- Mixes gas and air for a boiler's pilot flame and is the spine of the pilot group.
- Datum: the firebox side of a 1.5 mm mounting plate with a 13.1 mm hole. Distances run along the axis, positive toward the flame.
- At 14.5 mm: a second plate, 1.5 mm thick, with a 12.1 mm hole.
- From 29 mm: a sheet hood, 9.1 mm inside, slips on over 6 mm.
- At −26 mm: a 6 mm gas tube enters, held by an M10 × 1 nut.
- A loose brass orifice sits with its rear face at −15 mm. It has an 8.8 mm flange 4.5 mm long and a 4.4 mm nose 3 mm long.
- Gas: 250 W. Air must come from the room side of the plate.
- Firebox heat at the front end; 20,000 a year.

Everything lies on one axis, so this is a turned part. I choose stainless steel 304 for the hot end; it also brazes to the plates and welds to the hood.

Outside, a 15 mm collar from 0 to 14.5 mm sets the distance between the plates. They sit on diameters of 13 and 12 mm, with 0.05 mm a side for braze. A 9 mm spigot carries the hood against a 10 mm shoulder.

From the rear, a 9 mm socket 15.5 mm deep takes the orifice, with an M10 × 1 thread in its first 9.4 mm. The wall outside the thread is 1.5 mm.

The orifice's nose ends at −7.5 mm. One 3.5 mm cross-drilling at −6 mm opens at its tip on both sides, 2.75 mm clear of the mounting plate. Its two mouths give 19 mm² for air, about as much as the 5 mm mixing bore.

CAD program (CadQuery, mm):

```python
"""Pilot body."""

import cadquery as cq

TUBE_THREAD = (10, 1)
HOLDER_AT = 14.5
PILOT_REAR, PILOT_DS, PILOT_STEPS = 26, (13, 15, 12, 10, 9), (19, 29, 35)
PILOT_BORE = 5
PILOT_AIR_D = 3.5
PILOT_AIR_AT = -6
SOCKET_TAP = 9.4
SOCKET_DRILL = 9
SOCKET_DEEP = 11
ORIFICE_L = 4.5

PILOT_BODY = [(d / 2, z) for d, *ends in zip(PILOT_DS, (-PILOT_REAR, 0, HOLDER_AT, *PILOT_STEPS), (0, HOLDER_AT, *PILOT_STEPS)) for z in ends]

air_hole = (
    cq.Workplane("XZ", origin=(0, 0, PILOT_AIR_AT))
    .circle(PILOT_AIR_D / 2)
    .extrude(max(PILOT_DS), both=True)
)

result = (
    cq.Workplane("XZ")
    .polyline([(0, -PILOT_REAR), *PILOT_BODY, (0, PILOT_STEPS[-1])])
    .close()
    .revolve(360, (0, 0, 0), (0, 1, 0))
    .faces("<Z").workplane().hole(PILOT_BORE)
    .faces("<Z").workplane().hole(SOCKET_DRILL, SOCKET_DEEP + ORIFICE_L)
    .faces("<Z").workplane().hole(TUBE_THREAD[0], SOCKET_TAP)
    .cut(air_hole)
)
```
